Behind this door are a mobile robot's battery, main fuse and safety controller. A technician opens it with a hand tool a few times a year. It also carries the cooling fan.

Heights are from the floor, in mm:
- opening: 212 wide, from 53 to 318, in a flat vertical face;
- M4 nuts behind that face at 132 to each side of the centre, heights 106, 140 and 305;
- below, a rubber bumper stands 30 out from the face, with its top at 51;
- above, the face ends at 341;
- fan: 80 square, 76 air passage, M4 threads on a 71.5 square, mounted inside with its centre at height 275.

Protection IP20: no finger may reach the fan. Nothing on the door may stand out as far as the bumper. 200 a year.

The face is flat and six screws hold the door, so it can be a flat plate: 2 mm DC01, laser cut and powder coated, with no bends. Hinges would stand out and gain little at a few openings a year.

It is 284 mm wide, which covers the screws at 132 mm and laps the opening by 36 mm at each side. It runs from 52 to 330 mm. At the bottom that laps the opening by only 1 mm, because the bumper's top is at 51 mm; this edge is no seal, which IP20 doesn't ask for.

The six holes are 5.5 mm for M4, since their nuts lie in separate sheets behind.

Ten slots of 56 × 4 mm, 7 mm apart, form the fan's grille. Slots of 6 mm would stop a finger but not its tip, which can reach 10 mm through them (ISO 13857), and the fan's rotor begins only 3 mm behind the plate. A slot of 4 mm lets a fingertip in by 2 mm at most, so it can't touch the rotor. The ten leave nearly the same open area as seven of 6 mm, 22 cm² against 23. Four 4.5 mm holes carry the fan, which hangs within the opening, 3 mm below its upper edge.

The part in FreeCAD (millimetres):

```python
"""Rear door. Six screws free it, and with it the battery, the main fuse and the plugs of board, computer and safety controller. It carries the fan.."""

import FreeCAD as App
import Part
from FreeCAD import Vector

HALF_L = 380
COVER_HOLE = 5.5
SHEET = 2
CLEARANCE, BASE_T = 25, 8
FLOOR = CLEARANCE + BASE_T
FRONT_SCREW = (170, 106)
STAY_NUTS = (FRONT_SCREW[1] - FLOOR, 107)
REAR_STAY_X = 132
GRILLE_PITCH = 7
VENT_W = 4
FAN_Z = 275
FAN_PITCH = 71.5
DOOR_W = 284
DOOR_ZS = (52, 330)
DOOR_SCREW_Z = 305
CLEAR = {2: 2.4, 3: 3.4, 4: 4.5, 5: 5.5, 6: 6.6, 8: 9}  # ISO 273 medium
BEHIND = Vector(0, 1, 0)


def both(x, y):
    return [(x, y), (-x, y)]


def four(x, y):
    return [(x, y), (-x, y), (x, -y), (-x, -y)]


def slots(length, width, depth, at):
    r = width / 2
    s = length / 2 - r
    solids = []
    for x, z in at:
        a = Vector(x - s, HALF_L, z - r)
        b = Vector(x + s, HALF_L, z - r)
        c = Vector(x + s, HALF_L, z + r)
        d = Vector(x - s, HALF_L, z + r)
        wire = Part.Wire([
            Part.LineSegment(a, b).toShape(),
            Part.Arc(b, Vector(x + s + r, HALF_L, z), c).toShape(),
            Part.LineSegment(c, d).toShape(),
            Part.Arc(d, Vector(x - s - r, HALF_L, z), a).toShape(),
        ])
        solids.append(Part.Face(wire).extrude(BEHIND * depth))
    return solids


def drill(at, d, depth):
    """Holes into the rear face; a thread is a hole of its major diameter."""
    return [Part.makeCylinder(d / 2, depth, Vector(x, HALF_L, z), BEHIND) for x, z in at]


DOOR_SPOTS = [spot for z in (*[FLOOR + nut for nut in STAY_NUTS], DOOR_SCREW_Z) for spot in both(REAR_STAY_X, z)]
FAN_SPOTS = [(x, FAN_Z + z) for x, z in four(FAN_PITCH / 2, FAN_PITCH / 2)]

door = Part.makeBox(DOOR_W, SHEET, DOOR_ZS[1] - DOOR_ZS[0], Vector(-DOOR_W / 2, HALF_L, DOOR_ZS[0]))
door = door.makeFillet(8, [e for e in door.Edges if abs(e.Length - SHEET) < 1e-6])

cuts = drill(DOOR_SPOTS, COVER_HOLE, SHEET)
cuts += slots(56, VENT_W, SHEET, [(0, FAN_Z + (k - 4.5) * GRILLE_PITCH) for k in range(10)])  # any wider, and a fingertip reaches the rotor
cuts += drill(FAN_SPOTS, CLEAR[4], SHEET)

result = door.cut(cuts)
Part.show(result)
```
